- Carries the wrist bearing of a prosthetic hand and plugs into the forearm, so that the hand can be pulled out for service.
- Datum: the bearing's front face. Distances run toward the elbow.
- Bearing: 37 mm outside, 7 mm wide, from 0 to 7 mm. The wrist springs must press its outer ring forward.
- Forearm cup: 42 mm bore, with a shoulder of 39 mm bore at 9.5 mm. Three M3 set screws, 120° apart, come in radially at 5.5 mm.
- Friction washer: 37.5 mm outside, 25.4 mm inside. It is pressed forward with 240 N at 9.5 mm and turns against this part, slipping at about 1.1 N m.
- The turning wrist disc lies 1 mm ahead of the bearing.
- Damp from sweat under a glove's cuff.
- 400 a year.

Everything here is round and on one axis, so the ring is turned from 303 stainless bar, which stands the damp.

The outside is 41.97 mm, a sliding fit in the cup. The bore is 36.985 mm, which grips the bearing. The ring starts 0.4 mm ahead of the bearing, still 0.6 mm clear of the disc, and ends on the cup's shoulder: 9.9 mm long.

Behind the bearing the bore closes to 33.5 mm. This lip, 2.5 mm thick, passes the 240 N to the bearing's outer ring and takes out its play. Its rear face is the friction track, from 33.5 to 37.5 mm.

A groove of 40.4 mm diameter, 4.15 mm wide, takes the set screws. Against turning they hold 1.1 N m / 20.2 mm = 54 N between them, and the groove's flanks catch them when the hand is pulled. Burrs they raise stay below the sliding surface, so the hand still pulls out. The wall over the bearing is 1.7 mm there.

The model, in FreeCAD:

```python
"""Bearing ring. Z runs toward the elbow; the bearing's front face, from which the brief measures, is at z = 5."""

import FreeCAD as App
import Part
from FreeCAD import Vector

RUN = 0.03
BEARING_GRIP = 0.015
WRIST_BEARING, WRIST_BEARING_X = (25, 37, 7), 5  # 6805
RING_D, RING_FRONT, RING_REAR, RING_LIP = 42, 4.6, 14.5, 33.5
RING_GROOVE_D, RING_GROOVE_X, RING_GROOVE_W = 40.4, 10.5, 4.15


def half_section(corners):
    """Half the section of a turned piece. A corner is (diameter, z), and may add a chamfer."""
    points = [Vector(d / 2, 0, z) for d, z, *_ in corners]
    outline = []
    for i, (point, corner) in enumerate(zip(points, corners)):
        if len(corner) > 2:
            size = corner[2]
            before = points[i - 1] - point
            after = points[(i + 1) % len(points)] - point
            outline.append(point + before * (size / before.Length))
            outline.append(point + after * (size / after.Length))
        else:
            outline.append(point)
    return Part.Face(Part.makePolygon(outline + outline[:1]))


def turn(corners):
    return half_section(corners).revolve(Vector(0, 0, 0), Vector(0, 0, 1), 360)


BEARING_RING = [(WRIST_BEARING[1] - BEARING_GRIP, RING_FRONT, 0.3), (RING_D - RUN, RING_FRONT, 0.3), (RING_D - RUN, RING_GROOVE_X - RING_GROOVE_W / 2), (RING_GROOVE_D, RING_GROOVE_X - RING_GROOVE_W / 2),
                (RING_GROOVE_D, RING_GROOVE_X + RING_GROOVE_W / 2), (RING_D - RUN, RING_GROOVE_X + RING_GROOVE_W / 2), (RING_D - RUN, RING_REAR, 0.4), (RING_LIP, RING_REAR),
                (RING_LIP, WRIST_BEARING_X + WRIST_BEARING[2]), (WRIST_BEARING[1] - BEARING_GRIP, WRIST_BEARING_X + WRIST_BEARING[2])]

ring = turn(BEARING_RING)

result = ring
Part.show(result)
```
